- Job: tie the two ends of an open toothed belt to a moving carriage. The ends meet at the middle of this part.
- Datum: the back of the belt, at the middle of its 15 mm width and of the joint.
- A bought toothed plate, 40 mm long, lies on the toothed side. It has two 4.5 mm holes 12 mm apart, 12 mm from the datum towards the carriage. Beyond them, at 15 to 17 mm, a lip stands level with the belt's back.
- The carriage is a flat face 17.5 mm from the datum. It has two 4.5 mm holes 28 mm apart, 5 mm behind the belt's back.
- Pull along the belt: 100 N running, 170 N peak, both ways. The belt is set to 55 N a run.
- Room: 12 mm behind the belt's back to a guide block. Along the belt 30 mm each way at the ends of travel, of which a buffer may use 7 mm. On the side away from the carriage 8.3 mm from the datum, to the heads of the motor's screws.
- 600 a year, indoors.

This is a plain block of 6061-T6, 10 × 40 × 25.5 mm, milled from plate in two set-ups, with the holes in its edges drilled in a jig.

Its flat face backs the belt while the toothed plate is drawn against it. The two M4 threads for that go right through the 10 mm thickness. They lie between the belt and the plate's lip, so the plate bears on both and stays parallel. With 40 mm of length each belt end has six teeth held. The set tension adds to the pull, so an end carries up to 55 + 170 = 225 N: 225 / 6 = 37.5 N a tooth.

Two blind M4 threads take the screws from the carriage. The belt pulls 17.5 mm below that face, which tips the block with 170 × 17.5 = 3 N m. Screws 28 mm apart answer it with about 100 N.

When a buffer gives its full 7 mm, 3 mm still remain beyond the block's end. At the motor the block reaches 8 mm from the datum and passes over a screw's head with 0.3 mm to spare, so its 25.5 mm must not grow.

The part in build123d (millimetres):

```python
"""Belt clamp. The brief's datum lies at (12.6, 0, 10.5); x points from the belt's back into the block, y along the belt, z to the carriage."""

from dataclasses import dataclass, replace
from math import radians, tan
from build123d import *

RIGHT, LEFT, BACK, FRONT, UP, DOWN = (Vector(v) for v in ((1, 0, 0), (-1, 0, 0), (0, 1, 0), (0, -1, 0), (0, 0, 1), (0, 0, -1)))
CUT = Mode.SUBTRACT
PITCH = {3: 0.5, 4: 0.7, 5: 0.8, 6: 1, 8: 1.25}
CAP = "ISO4762"


@dataclass(frozen=True)
class Screws:
    """Like screws or dowels that point along way; spots lie where the thread or the seat begins, grip below the heads."""

    kind: str
    m: int
    length: float
    grip: float
    way: Vector
    spots: list
    washer: float = 0

    def moved(self, place):
        return replace(self, way=turned(place, self.way), spots=[(place * Pos(p)).position for p in self.spots])

    def only(self, k):
        return replace(self, spots=[self.spots[k]])

    @property
    def heads(self):
        return [Vector(p) - self.way * self.grip for p in self.spots]

    @property
    def depth(self):
        """Full thread: one and a half pitches past the tips."""
        return round(self.length - self.washer - self.grip + 1.5 * PITCH[self.m] + 0.25, 1)


def turned(place, way):
    return (place * Pos(way)).position - place.position


def aim(at, way):
    return Location(Plane(at, z_dir=way))


def both(half, about=0):
    return about - half, about + half


def grid(xs, ys, zs):
    """Every point of the given coordinates; a single number stands for itself."""
    xs, ys, zs = (v if isinstance(v, (tuple, list, range)) else [v] for v in (xs, ys, zs))
    return [(x, y, z) for x in xs for y in ys for z in zs]


T = 1.2
GUIDE_TOP = 28
BELT_IN = 11.1
BELT_OUT = 12.6
BELT_Z = (3, 18)
CLAMP_L = 40
CLAMP_T = 10
GRIP_T = 7
FLAG_X = BELT_IN - GRIP_T - T
PINCH_SCREWS = Screws(CAP, 4, 18, BELT_OUT - FLAG_X, RIGHT, grid(BELT_OUT, both(6), 22.5))
CLAMP_SCREWS = Screws(CAP, 4, 14, 5.5, DOWN, grid(BELT_OUT + CLAMP_T / 2, both(14), GUIDE_TOP))


def block(xs, ys, zs, mode=Mode.ADD):
    with Locations((min(xs), min(ys), min(zs))):
        Box(max(xs) - min(xs), max(ys) - min(ys), max(zs) - min(zs), align=Align.MIN, mode=mode)


def rounds(d, spots, way, length, mode=Mode.ADD):
    with Locations(*[aim(p, way) for p in spots]):
        Cylinder(d / 2, length, align=(Align.CENTER, Align.CENTER, Align.MIN), mode=mode)


def holes(d, spots, way, depth):
    rounds(d, spots, way, depth, CUT)


def outline(points):
    """A polygon; a third number rounds that corner."""
    with BuildSketch() as sketch:
        Polygon(*[p[:2] for p in points], align=None)
        for u, v, radius in (p for p in points if len(p) == 3 and p[2]):
            fillet(sketch.vertices().sort_by_distance((u, v, 0))[0], radius)
    return sketch.sketch


def spun(points, mode=Mode.ADD):
    """A body of revolution about z, from (radius, z) points."""
    add(revolve(Plane.XZ * outline(points), Axis.Z, mode=Mode.PRIVATE), mode=mode)


def blind(d, spots, way, depth):
    """Holes that end in the drill's point."""
    with Locations(*[aim(p, way) for p in spots]):
        spun([(0, 0), (d / 2, 0), (d / 2, depth), (0, depth + d / 2 * tan(radians(31)))], CUT)


def tapped(*patterns, through=0):
    """Tapped holes: through a wall of that thickness, or blind, with the tap drill's run-on."""
    for s in patterns:
        holes(s.m, s.spots, s.way, through or s.depth)
        if not through:
            blind(s.m - PITCH[s.m], s.spots, s.way, s.depth + 2 * PITCH[s.m])


with BuildPart() as part:
    block((BELT_OUT, BELT_OUT + CLAMP_T), both(CLAMP_L / 2), (BELT_Z[0] - 0.5, GUIDE_TOP))
    tapped(PINCH_SCREWS, through=CLAMP_T)
    tapped(CLAMP_SCREWS)

result = part.part
```
